Background: a toy's solar panel is tilted by a knob on the left of its shell. This cap closes the right side and keeps the panel at the angle set. Distances are from the toy's middle plane, positive to the right, on the tilt axis.

Requirements:
- The shell has a flat seat 28.4 mm across at 15.0, with a square hole of 5.8 mm whose crush ribs leave 5.4 mm, from 15.0 to 12.1. The cap is pushed in by hand and must not turn.
- The knob's peg ends in a 3.6 mm journal from a shoulder at -2.15 to 1.05.
- The panel's weight pulls with 0.3 mN m; hold several times that, yet let fingers turn it.
- Legs sweep past at 18.6.
- The panel holder passes 7 mm above the axis.
- Windowsill heat to 60 °C.
- Yearly need: 100,000.

One moulding can both close the shell and act as the friction brake, so no spring or washer is needed. It is clear ABS: a shallow dish 27.6 mm across with a 5.6 mm square post. The post is parallel for the 2.9 mm that the shell's ribs grip, and tapers beyond.

It reaches to -2.0, just short of the knob's shoulder. A slit 12.5 mm deep splits it into two jaws and stops 1.6 mm before the gripped length, so the press fit stays solid. The bore is moulded at 3.3 mm for the 3.6 mm journal, which rides on the bore's edges along the slit and so opens each jaw by 0.20 mm. With jaws 1.8 mm thick at the root and a 9.7 mm lever, the strain is 1.5 x 1.8 x 0.20 / 9.7² = 0.6 %, low enough for ABS to stay springy. I estimate 4 mN m of hold; creep at 60 °C is to be tested.

The dish's crown ends at 18.2, clear of the legs.

The part in CadQuery (millimetres):

```python
"""Cap right."""

import math
import cadquery as cq

WALL = 1.0
DRAFT = 1.0
BOSS_DRAFT = 0.6
LEAD_IN = 0.3
SQUARE_CORNER_R = 0.5
LAND = 2.9  # a seat that grips is parallel for this long; the rest of it has draft
END_ROOM = 0.4  # past the end of a shaft or peg, so that it never holds two halves apart
SEAT_Z = 15
CAP_D, CAP_FACE_D, CAP_TOP, CAP_CROWN, CAP_BEVEL = 27.6, 22, 17.9, 0.3, 0.9
POST, POST_END = 5.6, 2
POST_SLIT, POST_SLIT_DEPTH, JAW_SQUEEZE = 2.0, 12.5, 0.3  # the jaws are drawn as moulded, closer than the journal
JOURNAL_D = 3.6


def cap_dish(skirt):
    """The shallow dish; its edge is at Z = skirt."""
    rim, face, lean = CAP_D / 2, CAP_FACE_D / 2, math.tan(math.radians(2 * DRAFT))
    shoulder = CAP_TOP - CAP_BEVEL
    step = CAP_TOP - CAP_CROWN
    crown_top = CAP_TOP + CAP_CROWN

    # the crown is an arc, level at the axis
    half_chord, rise = face - CAP_CROWN, crown_top - step
    crown_r = (half_chord**2 + rise**2) / (2 * rise)
    half_angle = math.asin(half_chord / crown_r) / 2
    mid_x = crown_r * math.sin(half_angle)
    mid_z = crown_top - crown_r * (1 - math.cos(half_angle))

    return (
        cq.Workplane("YZ")
        .moveTo(0, crown_top)
        .threePointArc((mid_x, mid_z), (half_chord, step))
        .lineTo(face, CAP_TOP)
        .lineTo(face + 0.8, CAP_TOP)
        .lineTo(rim - lean * (shoulder - skirt), shoulder)
        .lineTo(rim, skirt)
        .lineTo(rim - WALL, skirt)
        .lineTo(rim - WALL - 0.1, shoulder - 0.8)
        .lineTo(half_chord, step - WALL)
        .threePointArc((mid_x, mid_z - WALL), (0, crown_top - WALL))
        .close()
        .revolve(360, (0, 0), (0, 1))
        .edges(cq.selectors.NearestToPointSelector((0, 0, shoulder)))
        .fillet(0.8)
    )


def make_cap_right():
    """Its square post is pressed through the shell; the post's slit end springs onto the knob's peg and keeps the panel's tilt."""
    end = -POST_END
    cap = cap_dish(SEAT_Z)

    section = cq.Sketch().rect(POST, POST).vertices().fillet(SQUARE_CORNER_R).reset()
    for start, to, taper in (
        (SEAT_Z - LAND, SEAT_Z, 0),
        (SEAT_Z, CAP_TOP - CAP_CROWN, -DRAFT),
        (SEAT_Z - LAND, end, BOSS_DRAFT),
    ):
        cap = cap.union(
            cq.Workplane("XY", origin=(0, 0, start)).placeSketch(section).extrude(to - start, taper=taper)
        )

    # the slit, wider toward the post's end
    slit_top = end + POST_SLIT_DEPTH
    slit_root = POST_SLIT / 2
    slit_mouth = slit_root + POST_SLIT_DEPTH * math.tan(math.radians(DRAFT))
    slit = (
        cq.Workplane("YZ")
        .polyline([(-slit_mouth, end), (slit_mouth, end), (slit_root, slit_top), (-slit_root, slit_top)])
        .close()
        .extrude((POST + 1) / 2, both=True)
    )

    # the parallel socket with its lead-in, and the drafted core above it
    socket_r = (JOURNAL_D - JAW_SQUEEZE) / 2
    floor = end + LAND + LEAD_IN + END_ROOM
    core_r, core_top = (JOURNAL_D - 0.8) / 2, CAP_TOP - WALL
    bore = (
        cq.Workplane("XZ")
        .polyline(
            [
                (0, end),
                (socket_r + LEAD_IN * 0.5, end),
                (socket_r, end + LEAD_IN),
                (socket_r, floor),
                (core_r + (core_top - floor) * math.tan(math.radians(BOSS_DRAFT)), floor),
                (core_r, core_top),
                (0, core_top),
            ]
        )
        .close()
        .revolve(360, (0, 0), (0, 1))
    )
    return cap.cut(slit).cut(bore)


result = make_cap_right()
```
